- Faceplate for a centrifuge's controls: the user reads time and speed from it.
- Datum: plate centre; x up the sloping panel, y to the left, mm.
- Lies flush in a recess 50.4 x 190.4, 1 deep, corners about 8.
- Timer at (0, 61.5) and speed control at (0, -61.5): 10 mm bushes, clamped by nuts 14 across flats.
- Push button, 12 mm bush, at (-4, 0); lamp, 6.5 mm, at (16, 0).
- Both knobs: pointer reaches radius 17.3 and sweeps 280°, evenly about the x direction.
- Timer runs from 0 to 30 minutes, with a hold position 55° before zero. Speed runs from 1,000 to 14,000 rpm.
- Wiped with 70% ethanol; 4,000 a year.

The marks have to survive wiping, so they are cut into the plate and not printed. I take 1 mm ABS engraving sheet. One laser set-up cuts the outline and the holes and engraves the marks and the lettering, with no tool to pay for.

The plate is 50 x 190 mm with 8 mm corners, 0.2 mm clear of its recess all round. Each hole is 1 mm larger than its bush, and the nuts and the lamp's rim still cover the edges.

The timer gets 31 marks, one a minute, 9.3 degrees apart. Even minutes are 4.5 mm long and odd ones 3 mm, so the eye can count in twos. One short extra mark shows the hold position. The speed scale has 14 long marks, one for each 1,000 rpm.

Marks are 0.5 mm wide and 0.3 mm deep. They start about 2 mm beyond the pointer and end about 1.5 mm inside the plate's edge. That leaves no room for figures at the top of the scales, but there is room lower down and between the scales. Marks alone would fail the plate's purpose: nothing would tell the user which knob sets the time, or what speed a mark stands for. So these are engraved in the same set-up, as deep as the marks and upright to a user in front of the machine. Figures and tall letters are 3 mm high, in strokes 0.4 mm wide, and all lettering stays at least 1.6 mm clear of the marks:

- Centred 28 mm from the knob's axis, in line with their marks: 0, 10, 20 and 30 on the timer; 1, 5, 10 and 14 on the speed scale.
- "min" centred at (0, 30), "rpm x 1000" at (0, -24) and "hold" at (-21, 63), beside its mark.

The model, in CadQuery:

```python
"""Dial plate."""

import math
import cadquery as cq


def polar(radius, degrees):
    return radius * math.cos(math.radians(degrees)), radius * math.sin(math.radians(degrees))


DIAL_L = 50
DIAL_W = 190
DIAL_R = 8
DIAL_T = 1
CONTROLS = {"timer": ((0, 61.5), 10), "speed": ((0, -61.5), 10), "button": ((-4, 0), 12), "lamp": ((16, 0), 6.5)}
SWEEP, HOLD, TIMER_TICKS, SPEED_TICKS, TICK_R = 280, -55, 31, 14, 19.5
FIGURE_R = 28
WORDS = [("min", (0, 30)), ("rpm x 1000", (0, -24)), ("hold", (-21, 63))]

# Lettering of straight strokes, which needs no font: lines through (right, up) on a grid
GRID, STROKE = 0.65, 0.4  # a figure is 4 steps and a stroke high, 3 in all
LETTERS = {
    " ": [],
    "0": [[(0, 0), (2, 0), (2, 4), (0, 4), (0, 0)]],
    "1": [[(0, 3), (0.8, 3.8)], [(1, 0), (1, 4)]],
    "2": [[(0, 4), (2, 4), (2, 2), (0, 2), (0, 0), (2, 0)]],
    "3": [[(0, 4), (2, 4), (2, 0), (0, 0)], [(0, 2), (2, 2)]],
    "4": [[(0, 4), (0, 2), (2, 2)], [(2, 4), (2, 0)]],
    "5": [[(2, 4), (0, 4), (0, 2), (2, 2), (2, 0), (0, 0)]],
    "d": [[(2, 4), (2, 0), (0, 0), (0, 2.5), (2, 2.5)]],
    "h": [[(0, 0), (0, 4)], [(0, 2.5), (2, 2.5), (2, 0)]],
    "i": [[(0, 0), (0, 2.5)], [(0, 4), (0, 4)]],
    "l": [[(0, 0), (0, 4)]],
    "m": [[(0, 0), (0, 2.5), (4, 2.5), (4, 0)], [(2, 0), (2, 2.5)]],
    "n": [[(0, 0), (0, 2.5), (2, 2.5), (2, 0)]],
    "o": [[(0, 0), (2, 0), (2, 2.5), (0, 2.5), (0, 0)]],
    "p": [[(0, -1.5), (0, 2.5), (2, 2.5), (2, 0), (0, 0)]],
    "r": [[(0, 0), (0, 2.5), (1, 2.5)]],
    "x": [[(0, 1), (2, 3)], [(0, 3), (2, 1)]],
}


def ticks():
    """The middle, length and angle of each mark on the dial plate."""
    marks = [
        (name, k * SWEEP / (count - 1), 2.5 if k % every else 4)
        for name, count, every in (("timer", TIMER_TICKS, 2), ("speed", SPEED_TICKS, 1))
        for k in range(count)
    ]
    result = []
    for name, turn, length in marks + [("timer", HOLD, 2.5)]:
        x, y = CONTROLS[name][0]
        angle = SWEEP / 2 - turn
        dx, dy = polar(TICK_R + length / 2, angle)
        result.append(((x + dx, y + dy), length, angle))
    return result


def labels():
    """Each figure and word with its centre."""
    figures = []
    for name, count, values in (("timer", TIMER_TICKS, (0, 10, 20, 30)), ("speed", SPEED_TICKS, (1, 5, 10, 14))):
        x, y = CONTROLS[name][0]
        for value in values:
            turn = (value - values[0]) * SWEEP / (count - 1)
            dx, dy = polar(FIGURE_R, SWEEP / 2 - turn)
            figures.append((str(value), (x + dx, y + dy)))
    return figures + WORDS


def strokes():
    """The middle, length and angle of each stroke of the lettering, whose top faces x."""
    found = []
    for text, (x, y) in labels():
        pen, lines = 0, []
        for letter in text:
            lines += [[(pen + u, v) for u, v in line] for line in LETTERS[letter]]
            pen += 2 + max((u for line in LETTERS[letter] for u, _ in line), default=0)
        for line in lines:
            for (u0, v0), (u1, v1) in zip(line, line[1:]):
                middle = (x + ((v0 + v1) / 2 - 2) * GRID, y + (pen - 2 - u0 - u1) / 2 * GRID)
                angle = math.degrees(math.atan2(u0 - u1, v1 - v0))
                found.append((middle, math.hypot(u1 - u0, v1 - v0) * GRID, angle))
    return found


plate = (
    cq.Workplane("XY")
    .rect(DIAL_L, DIAL_W)
    .extrude(DIAL_T)
    .edges("|Z")
    .fillet(DIAL_R)
)
for place, d in CONTROLS.values():
    plate = plate.moveTo(*place).circle(d / 2 + 0.5).cutThruAll()

grooves = cq.Workplane("XY", origin=(0, 0, DIAL_T))
for middle, length, angle in ticks():
    grooves = grooves.moveTo(*middle).slot2D(length + 0.5, 0.5, angle)

lettering = [
    cq.Workplane("XY", origin=(*middle, DIAL_T))
    .transformed(rotate=(0, 0, angle))
    .rect(length + STROKE, STROKE)
    .extrude(-0.3)
    .val()
    for middle, length, angle in strokes()
]

result = plate.cut(grooves.extrude(-0.3)).cut(cq.Workplane("XY").newObject(lettering))
```
